Datum: x rearward from the case's nose, y left, z up from the bench; mm.

- Earthed carrier for the boards and rear fittings of a mains supply; 2,000 a year, light.
- Plastic tray: floor z 8, top z 50, inside y ±80, rear wall x 287, open where the heat sink stands; M3 screws from below at x 90 and 236, y ±45; air slots within x 248 to 276, y −18.5 to 50.5.
- Hood: inside y ±86.4 at z 50, ±85.2 at z 121, roof z 121; M3 screws from behind at y ±80, z 111.
- Board supports, M3: x 72 and 172, y −46 and 72; (205, −32); (218, 72); x 272, y −28 and 72.
- Earth terminals, M4: (272, −66) and (135, −66). Cable clip, M4: (240, 0).
- Heat sink on the rear, x 286.5: M4 screws at y −26.25 and 65.75, z 30 and 112.5. Parts inside touch it within y −12.5 to 64.5, z 63 to 102.
- Inlet: 20 x 27.5 at y −49, z 89, M3 at z ±20 from there; pushed with 50 N.
- Fuse holder: 12.7 hole, 11.9 over its flat, y −73, z 64.

A floor for the boards and a wall for the rear fittings make one L-shaped sheet with a single bend, cut by laser. That also keeps the earth path in one piece. Aluminium 5052 bends at a radius of one thickness and is light; 1.5 mm holds pressed-in nuts, standoffs and studs.

The floor is 158 mm wide to drop into the tray. Above the tray the rear plate steps out to 172 mm, which brings the hood's screws onto it. An 82 x 46 mm window lets the hot parts touch the heat sink, and a 30 x 72 mm opening clears the air slots.

The inlet's 50 N acts between the floor and the hood's screws: 50 x 80 x 22 / 102 = 860 N mm. Next to the inlet, 50 mm of plate is left between its edge and the window, so the stress is about 46 MPa, far below the yield near 190 MPa, even without the sink's stiffness.

The model, in build123d:

```python
"""Chassis."""

import math
from build123d import *

DRAFT = 1
FINE_DRAFT = 0.6
SLOPE = 60  # of the case's front; not used in this part
WALL = 3
WIDTH = 180
COVER_WALL = 3.5
RIM_Z = 45
ROOF_Z = 124.5
CASE_HOLE = 4.8
REAR_SCREW = (80, 111)
FOOT_H = 5
BASE_TOP = 50
VENT, VENT_SLOT, VENTS, VENT_PITCH = (262, 16), (28, 3), 12, 6  # air comes in through the floor and leaves by the louvres
SINK_X = 286.5
FIN_FIRST = -32.5
FIN_PITCH = 12.5
WIDE_GAP = 17
FINS = [FIN_FIRST + FIN_PITCH * k + (WIDE_GAP - FIN_PITCH) * (k > 4) for k in range(9)]
GAPS = [(a + b) / 2 for a, b in zip(FINS, FINS[1:])]
SINK_SCREWS = [(y, z) for y in (GAPS[0], GAPS[7]) for z in (30, 112.5)]
THERMOSTAT = (GAPS[4], 86)
SHEET, BEND_R, CHASSIS_FRONT, CHASSIS_WIDTH = 1.5, 1.5, 64, 158
WINDOW, WINDOW_Z = (82, 46), 81  # through which the transistors reach the sink
CHASSIS_SCREWS = [(x, y) for x in (90, 236) for y in (-45, 45)]
INLET, INLET_CUT, INLET_PITCH = (-49, 89), (20, 27.5), 40  # IEC 60320 C14
FUSE, FUSE_HOLE, FUSE_FLAT = (-73, 64), 12.7, 11.9  # panel holder for a 6.3 x 32 cartridge
EARTH_STUDS, GRIP_STUD = [(272, -66), (135, -66)], (240, 0)  # one for the inlet's earth, one for the control board's
CLINCH_HOLE, STUD_HOLE, STANDOFF_D = 4.2, 4, 5.4
POSTS = [(72, -46), (72, 72), (172, -46), (172, 72), (272, -28), (272, 72)]
FILTER_X = 205
FILTER_SCREWS = [(FILTER_X, -32), (218, 72)]  # the first one earths the filter
TAN_SLOPE, TAN_DRAFT, TAN_FINE = (math.tan(math.radians(a)) for a in (SLOPE, DRAFT, FINE_DRAFT))
FLOOR_Z = FOOT_H + WALL
PLATE_X = SINK_X - SHEET
REAR_SCREWS = [(side * REAR_SCREW[0], REAR_SCREW[1]) for side in (-1, 1)]
INLET_SCREWS = [(INLET[0], INLET[1] + side * INLET_PITCH / 2) for side in (-1, 1)]


def cover_side(z, inset=0):
    return WIDTH / 2 - inset - (z - RIM_Z) * TAN_DRAFT


def chassis_floor():
    with BuildSketch() as floor:
        with Locations((CHASSIS_FRONT, 0)):
            Rectangle(PLATE_X - BEND_R - CHASSIS_FRONT, CHASSIS_WIDTH, align=(Align.MIN, Align.CENTER))
        fillet(floor.vertices().group_by(Axis.X)[0], 3)
        with Locations(*POSTS, *FILTER_SCREWS):
            Circle(STANDOFF_D / 2, mode=Mode.SUBTRACT)
        with Locations(*CHASSIS_SCREWS):
            Circle(CLINCH_HOLE / 2, mode=Mode.SUBTRACT)
        with Locations(*EARTH_STUDS, GRIP_STUD):
            Circle(STUD_HOLE / 2, mode=Mode.SUBTRACT)
        with Locations(VENT):
            RectangleRounded(VENT_SLOT[0] + 2, VENTS * VENT_PITCH, 1.5, mode=Mode.SUBTRACT)
    return floor.sketch


def chassis_wall():
    """The rear plate in y and z: narrow in the base, wide in the cover."""
    foot, step, top = FLOOR_Z + SHEET + BEND_R, BASE_TOP + 0.5, ROOF_Z - COVER_WALL - 0.5
    side = [(CHASSIS_WIDTH / 2, foot), (CHASSIS_WIDTH / 2, step), *[(cover_side(z, COVER_WALL + 0.5), z) for z in (step, top)]]
    with BuildSketch() as wall:
        Polygon(*side, *[(-y, z) for y, z in side[::-1]], align=None)
        fillet([v for v in wall.vertices() if v.Y > foot + 1], 1.5)
        with Locations((THERMOSTAT[0], WINDOW_Z)):
            RectangleRounded(*WINDOW, 3, mode=Mode.SUBTRACT)
        with Locations(INLET):
            RectangleRounded(*INLET_CUT, 1.5, mode=Mode.SUBTRACT)
        with Locations(*INLET_SCREWS, *REAR_SCREWS):
            Circle(CLINCH_HOLE / 2, mode=Mode.SUBTRACT)
        with Locations(*SINK_SCREWS):
            Circle(CASE_HOLE / 2, mode=Mode.SUBTRACT)
        with Locations(FUSE):
            add(d_hole(FUSE_HOLE, FUSE_FLAT), mode=Mode.SUBTRACT)
    return wall.sketch


def d_hole(diameter, flat):
    with BuildSketch() as hole:
        Circle(diameter / 2)
        with Locations((0, flat - diameter / 2)):
            Rectangle(diameter, diameter, align=(Align.CENTER, Align.MIN), mode=Mode.SUBTRACT)
    return hole.sketch


with BuildPart() as chassis:
    extrude(Plane.XY.offset(FLOOR_Z) * chassis_floor(), amount=SHEET)
    extrude(Plane.YZ.offset(PLATE_X) * chassis_wall(), amount=SHEET, dir=(1, 0, 0))
    with BuildSketch(Plane.XZ):
        with Locations((PLATE_X - BEND_R, FLOOR_Z + SHEET + BEND_R)):
            Circle(BEND_R + SHEET)
            Circle(BEND_R, mode=Mode.SUBTRACT)
            Rectangle(10, 10, align=(Align.MIN, Align.MAX), mode=Mode.INTERSECT)
    extrude(amount=CHASSIS_WIDTH / 2, both=True)

result = chassis.part
```
